Each eye of a toy kitten has a lamp that shines through a coloured iris. This part covers the iris, and the lamp must show clearly through it.

Datum: the middle of the eye's rim. The eye's axis leans 37.5° from the direction in which the part is put in from behind.

- Opening in the face: 19.2 mm across the rim, drawn along the direction of insertion, with 0.1 mm play all round. It widens inward with 0.7° of draft on each side, and so does the iris's skirt.
- The face has a seat 3 mm behind the rim's plane. The iris clamps from 4.2 mm behind it.
- The iris is a cap of 13.15 mm radius about a point 11.87 mm behind the rim. Its pupil stands 1.73 mm in front of the rim. Its skirt is 1.35 mm inside the 19.2 mm outline.
- Bosses of the face stand to either side, with their axes 14.6 mm and their near sides 12.2 mm from the middle.
- Children poke at it and drop the toy; it must not splinter or come out.

Yearly need: 200,000.

Clear and hard to splinter points to polycarbonate, and the shape to injection moulding.

The outside is a sphere of 14.5 mm radius that meets the rim and stands 3.6 mm proud of it. With a 1.2 mm wall the inside still clears the raised pupil by 0.7 mm. The skirt below fits between the opening and the iris, and leaves 0.15 mm to the iris.

A flange 1.8 mm wide and 1.2 mm thick fills the space between the face's seat and the iris. It is larger than the opening, so the dome can only go in from behind and can't be pulled out from the front. It lies in the eye's slanted plane. The skirt's outline is drawn along the direction of insertion, so the dome goes straight into the face, and can leave its mould the same way.

The model, in CadQuery:

```python
"""Eye dome. The origin is the middle of the rim, and z is the direction in which the dome is put in; the eye's axis leans from it toward y."""

import math
import cadquery as cq

DRAFT = 0.7  # degrees, on the skirt
SLOPE = math.tan(math.radians(DRAFT))
FAR = 70  # the block that cuts along a plane reaches twice so far
EYE_OUT = 28
EYE_UP = 26
EYE_D = 19.2
EYE_R, EYE_WALL, EYE_SEAT, EYE_FLANGE = 14.5, 1.2, 3, 1.8  # the dome's radius; wall, depth of its seat and width of its flange

EYE_LEAN = math.acos(math.cos(math.radians(EYE_OUT)) * math.cos(math.radians(EYE_UP)))
EYE_SLANT = cq.Plane(origin=(0, 0, 0), xDir=(1, 0, 0), normal=(0, math.sin(EYE_LEAN), math.cos(EYE_LEAN)))  # the rim's plane in the eye's frame


def slab(front, back):
    """All that lies between two depths behind the rim."""
    return cq.Workplane(EYE_SLANT).workplane(offset=-back).rect(4 * FAR, 4 * FAR).extrude(back - front)


def eye_prism(more, low=-20, high=8, grow=0.0):
    """The eye's outline, that much larger, drawn along the direction of insertion; grow widens it inward."""
    a, b = EYE_D / 2 + more, EYE_D / 2 * math.cos(EYE_LEAN) + more
    return (
        cq.Workplane("XY")
        .workplane(offset=low)
        .ellipse(a - low * grow, b - low * grow)
        .workplane(offset=high - low)
        .ellipse(a - high * grow, b - high * grow)
        .loft(ruled=True)
    )


def eye_slice(more, front, back):
    """A flange of the eye's outline between two depths behind its rim."""
    return eye_prism(more).intersect(slab(front, back))


def eye_cup(less, back):
    """The eye's dome, that much smaller, on a skirt down to a depth behind its rim."""
    centre = EYE_SLANT.zDir * -math.sqrt(EYE_R ** 2 - EYE_D ** 2 / 4)
    ball = cq.Workplane(cq.Plane(origin=centre, xDir=EYE_SLANT.zDir * -1, normal=(1, 0, 0))).sphere(EYE_R - less)
    return ball.intersect(eye_prism(-less, grow=SLOPE)).intersect(slab(-2 * FAR, back))


result = (
    eye_cup(0, EYE_SEAT + EYE_WALL / 2)
    .union(eye_slice(EYE_FLANGE, EYE_SEAT, EYE_SEAT + EYE_WALL))
    .cut(eye_cup(EYE_WALL, EYE_SEAT + EYE_WALL + 0.3))
)
```
